In a prosthetic foot this part carries the ankle's ball socket on a sloping leaf spring. Datum: the ball's centre, x to the toe, z up.

- The spring's top face starts at x -35.7, z -23.8 and falls 23° toward the toe. It is straight for 46 mm and 54 mm wide, then curves. It has 8.4 mm holes on its centre line, 10 and 29 mm from its rear edge.
- The socket insert is 39 × 37 mm in plan and needs support at z -15, at its front and rear ends.
- A cover lies at z 1, with 4.5 mm holes at x ±23.5, y 0 and ±9.5.
- Under the insert, down to z -22, two rubber blocks 6 mm high and 28 mm long press inward from y ±20.5.
- The blocks wear bronze shoes, 33.2 mm long and 6.2 mm high, and press on a steel keel 4 mm thick that hangs from the ball. The keel's round edge swings fore and aft, 22 mm from the ball's centre, and the insert has a 9.1 mm slot for it along its whole underside.
- Loads: 3,750 N down on the ball; 3,000 N sideways near z -18.
- Water must not stay inside.
- 20 a year, worn outdoors.

The part turns a 23° slope into a level socket, so it is a wedge-shaped block, 69 mm long and 45 mm wide. Milling from 7075-T6 suits 20 a year and gives the close pocket that the insert needs.

The pocket is 39 × 37 mm down to z -15. Below it a chamber only 34 mm long leaves a 2.5 mm ledge at each end for the insert. The side walls are undercut to y ±20.5 to seat the rubber blocks, with 2 mm of wall left behind them.

The underside lies on the spring for about 39 mm of its straight 46, then slopes up to the front, so the spring can bend freely there. Two tapped M8 holes meet the spring's holes. Beside them, two pockets 7 mm deep save mass where the spring covers them. A shallow sump and a 3 mm hole through the front slope let water out of the chamber. The sump also keeps the keel 1 mm off the floor.

The spring covers the two pockets but doesn't seal them: without an outlet, water that creeps in between seat and spring would stay there, up to 2 ml in each. So a groove 3 mm wide and 2 mm deep runs along the seat through each pocket, from the rear face to the front slope. Water leaves at the pocket's low front end, about 4.4 mm from the slope, and air comes in from the rear; with the front opening alone, water could hang in the pocket.

CAD program (CadQuery, mm):

```python
"""Ankle frame. The block that holds the ankle's socket level on the upper blade."""

import cadquery as cq
from math import atan2, degrees, radians, tan

ankle_z = 88
metatarsal_x, metatarsal_z = 71.5, 13  # from the ground below the ball: where the foot's front bolts leave the underside of the middle blade, on whose top the upper blade (the spring) lies
blade_slope = 12
TAP_DRILL = {3: 2.5, 4: 3.3, 5: 4.2, 6: 5, 8: 6.8, 10: 9}
drill_point = 140
edge_break = 0.3
middle_t = 7.6
upper_t, upper_bend_x, upper_bend_r = 6.9, -24, 250
upper_bend, upper_tail = 11, 46
frame_bolts = [(10, 0), (29, 0)]  # from the blade's rear end
frame_back, frame_front = -35, 34
frame_w, frame_top, frame_chamfer = 45, 1, 1
frame_chin_z, frame_keel_x, frame_corner = -22, 0.5, 2
socket_l, socket_w, socket_floor, socket_corner = 39, 37, -15, 4.5  # the flange covers this pocket
chamber_l, chamber_floor = 34, -22  # the bumpers' room, between the two ledges that carry the socket
bumper_seat_l, bumper_seat_w, bumper_seat_h, bumper_seat_corner = 32, 41, 7.5, 5  # undercut in both side walls
sump_d, sump_floor = 18, -23
drain_d, drain_x = 3, 5.5
frame_pocket_x, frame_pocket_y, frame_pocket_depth, frame_pocket_corner = (7, 35), (7.5, 18.5), 7, 4.5  # along and across the seat
frame_groove_w, frame_groove_depth = 3, 2  # through each pocket, from end to end of the seat: water leaves in front, air comes in behind
frame_bolt_depths = [(13.5, 16.5), (18, 21)]  # tapped and drilled; the rear hole runs out through the ledge under the insert's slot, the front one into the sump
flange_thread, flange_drill = 7.5, 9.5
flange_screws = [(x, y) for x in (-23.5, 23.5) for y in (-9.5, 0, 9.5)]
BLADES = cq.Location((metatarsal_x, 0, metatarsal_z), (0, 1, 0), blade_slope)
UPPER_BLADE = BLADES * cq.Location((0, 0, middle_t))
TAIL = cq.Location((upper_bend_x, 0, upper_bend_r), (0, 1, 0), upper_bend) * cq.Location((-upper_tail, 0, upper_t - upper_bend_r))  # top rear edge of the upper blade
SEAT = cq.Location((0, 0, -ankle_z)) * UPPER_BLADE * TAIL  # the same edge, from the ankle centre


def oblong(length, width, corner, floor, height):
    """A block with rounded upright edges, standing on that floor."""
    return cq.Workplane("XY", origin=(0, 0, floor)).rect(length, width).extrude(height).edges("|Z").fillet(corner)


def tapped_hole(size, thread, drilled, place):
    """The room of a blind tapped hole; the hole runs down from its place."""
    core = TAP_DRILL[size] / 2
    tip = drilled + core / tan(radians(drill_point / 2))
    section = [(0, 0), (size / 2, 0), (size / 2, -thread), (core, -thread), (core, -drilled), (0, -tip)]
    hole = cq.Workplane("XZ").polyline(section).close().revolve(360, (0, 0, 0), (0, 1, 0))
    return cq.Workplane(obj=hole.val().moved(place))


def seat_z(x):
    """Height of the frame's sloping seat."""
    edge_x, _, edge_z = SEAT.toTuple()[0]
    return edge_z - (x - edge_x) * tan(radians(blade_slope + upper_bend))


frame_side = [(frame_back, frame_top), (frame_back, seat_z(frame_back)), (frame_keel_x, seat_z(frame_keel_x)), (frame_front, frame_chin_z), (frame_front, frame_top)]
chin_slope = degrees(atan2(frame_chin_z - seat_z(frame_keel_x), frame_front - frame_keel_x))
DRAIN = cq.Location((drain_x, 0, sump_floor), (0, 1, 0), -chin_slope)  # from the sump, square to the front slope

frame = (
    cq.Workplane("XZ")
    .polyline(frame_side)
    .close()
    .extrude(frame_w / 2, both=True)
    .edges("|Z")
    .fillet(frame_corner)
    .faces(">Z")
    .edges()
    .chamfer(frame_chamfer)
)
frame = frame.cut(oblong(socket_l, socket_w, socket_corner, socket_floor, frame_top - socket_floor))
socket_rim = frame.faces(">Z").val().innerWires()[0]
frame = frame.newObject(socket_rim.Edges()).chamfer(edge_break)
frame = frame.cut(oblong(chamber_l, socket_w, socket_corner, chamber_floor, socket_floor - chamber_floor))
frame = frame.cut(oblong(bumper_seat_l, bumper_seat_w, bumper_seat_corner, chamber_floor, bumper_seat_h))

sump = cq.Workplane("XY", origin=(0, 0, sump_floor)).circle(sump_d / 2).extrude(chamber_floor - sump_floor)
drain = cq.Workplane(cq.Plane(DRAIN * cq.Location((0, 0, drain_d)))).circle(drain_d / 2).extrude(-frame_w)
frame = frame.cut(sump).cut(drain)

# lightening pockets beside the frame bolts; the upper blade covers them
(back, front), (inner, outer) = frame_pocket_x, frame_pocket_y
pocket_centres = [((back + front) / 2, side * (inner + outer) / 2) for side in (-1, 1)]
pocket_plan = (
    cq.Sketch()
    .push(pocket_centres)
    .rect(front - back, outer - inner)
    .reset()
    .vertices()
    .fillet(frame_pocket_corner)
)
pockets = cq.Workplane(cq.Plane(SEAT)).placeSketch(pocket_plan).extrude(frame_pocket_depth, both=True)
grooves = (
    cq.Workplane(cq.Plane(SEAT))
    .pushPoints(pocket_centres)
    .rect(frame_front - frame_back, frame_groove_w)
    .extrude(frame_groove_depth, both=True)
)
frame = frame.cut(pockets).cut(grooves)

for x, y in flange_screws:
    frame = frame.cut(tapped_hole(4, flange_thread, flange_drill, cq.Location((x, y, frame_top))))
for (x, y), depths in zip(frame_bolts, frame_bolt_depths):
    frame = frame.cut(tapped_hole(8, *depths, SEAT * cq.Location((x, y, 0), (1, 0, 0), 180)))

result = frame
```
